The flight controller of a drone, 74 x 46 mm and 90 g, lies on a soft pad of 64 x 40 mm and needs a carrier over the power board. Four posts with M3 threads stand at (±42.5, ±42.5) mm from the board's centre; between them, thick motor leads rise to 2 mm below the post tops and run outward on six sides, and their solder joints should stay in view. The carrier must pass a round opening of 140 mm above it, bear 3 g landings in a dry, closed body, and is needed 40 times a year.

The controller needs a flat seat, and the leads below should stay visible, so the carrier is a small platform on four arms instead of a full plate. The platform is 70 x 46 mm and takes the whole pad; the joints at its two short ends lie 2 mm inside its edge and show only at a slant. Two crossing diagonal strips, 10 mm wide, reach the posts. Each of the four arms covers one more joint, 3 mm inside the strip's edge, so that eight of the twelve joints show only at a slant. That misses the wish to keep them in view. The arms must run from the posts to (±30, ±15) mm in the platform instead of to its centre: they then pass 6 mm clear of the middles of the four joints they now cover, which lie 2 mm outside the platform's long edges. The four at the short ends lie under the controller too, and will still show only at a slant. The strips' ends lie 65 mm from the centre, so the piece passes the 140 mm opening.

Load hardly matters: 90 g at 3 g is 2.6 N, or 0.7 N per arm. Over 28 mm of free arm that bends a 10 x 2 mm section to about 3 MPa. The 2 mm of 5052 sheet is there to keep the platform stiff and flat.

Everything lies in one plane, so it is one laser cut. Tumbling takes the burr off edges that leads may touch.

The part in build123d (millimetres):

```python
"""Controller tray."""

import math
from build123d import *

CUT = Mode.SUBTRACT
CLEAR = {2: 2.4, 3: 3.4, 4: 4.5, 5: 5.5}
PLATE_T = 2
POWER_HOLE = 42.5
CONTROLLER = (74, 46, 17)


def corners(x, y):
    return [(x, y), (-x, y), (-x, -y), (x, -y)]


with BuildPart() as tray:
    with BuildSketch():
        RectangleRounded(CONTROLLER[0] - 4, CONTROLLER[1], 5)
        for a in (45, -45):
            SlotCenterToCenter(2 * math.sqrt(2) * POWER_HOLE, 10, rotation=a)
        with Locations(corners(POWER_HOLE, POWER_HOLE)):
            Circle(CLEAR[3] / 2, mode=CUT)
    extrude(amount=PLATE_T)

result = tray.part
```
